A floor-standing instrument floats on four air isolators, and each isolator needs a rigid column under it. The column stands on top of an 80 mm wide steel base beam, which is the datum. A 10 mm steel cap plate lies above, with its underside 405 mm over the beam. An 11 mm hole through the cap, over the column's middle, vents the column. The isolator sits centred over the column and may carry 300 kg. Somebody leaning on the instrument can push 500 N sideways at the top, and the top should then move less than 0.1 mm. The welded frame is powder coated and stands indoors. The maker needs 240 columns a year.

Stiffness decides the section here, since the weight is small for steel. I take 80 x 80 x 4 mm square tube in S235, sawn square to 405 mm. It welds readily to the beam and the cap.

- Weight: 2950 N on 80² - 72² = 1216 mm² gives 2.4 MPa.
- Sideways: the second moment is (80⁴ - 72⁴)/12 = 1.17 million mm⁴. As a cantilever the tube moves 500 × 405³/(3 × 210,000 × 1.17 million) = 0.05 mm, half the limit.

The tube is as wide as the beam, so two of its walls stand over the beam's side walls and the load does not bend the beam's top. The beam's corners are rounded to 6 mm, so along these two walls the weld must fill the groove between the square end and the corner. It has no holes or end machining. A saw cut is enough, because the weld fixture sets the cap's height.

The part in build123d (millimetres):

```python
"""Isolator post, upright along z. The origin is at its middle, 202.5 mm above the beam."""

from build123d import *

ADD = Mode.ADD
CUT = Mode.SUBTRACT


def oblong(us, vs, r=0):
    return [(us[0], vs[0], r), (us[1], vs[0], r), (us[1], vs[1], r), (us[0], vs[1], r)]


BASE_Z = (140, 200)
BASE_BEAM_W = 80
BASE_WALL = 4
ISOLATOR_Z = (615, 715)
POST_CAP_T = 10


def outline(points, plane):
    """A sketch through points (u, v) or (u, v, corner radius)."""
    with BuildSketch(plane, mode=Mode.PRIVATE) as sketch:
        with BuildLine():
            Polyline(*(p[:2] for p in points), close=True)
        make_face()
        for u, v, r in (p for p in points if len(p) > 2 and p[2]):
            fillet(sketch.vertices().sort_by_distance((u, v, 0))[0], r)
    return sketch.sketch


def prism(axis, points, low, high, mode=ADD):
    """An extrusion along an axis; points are (y, z) for X, (x, z) for Y and (x, y) for Z."""
    plane = {"X": Plane.YZ.offset(low), "Y": Plane.XZ.offset(-high), "Z": Plane.XY.offset(low)}[axis]
    extrude(outline(points, plane), amount=high - low, dir=plane.z_dir, mode=mode)


def box_tube(axis, w, h, wall, length):
    prism(axis, oblong((-w / 2, w / 2), (-h / 2, h / 2), 1.5 * wall), -length / 2, length / 2)
    prism(axis, oblong((wall - w / 2, w / 2 - wall), (wall - h / 2, h / 2 - wall), 0.5 * wall), -length / 2, length / 2, CUT)


with BuildPart() as post:
    box_tube("Z", BASE_BEAM_W, BASE_BEAM_W, BASE_WALL, ISOLATOR_Z[0] - POST_CAP_T - BASE_Z[1])

result = post.part
```
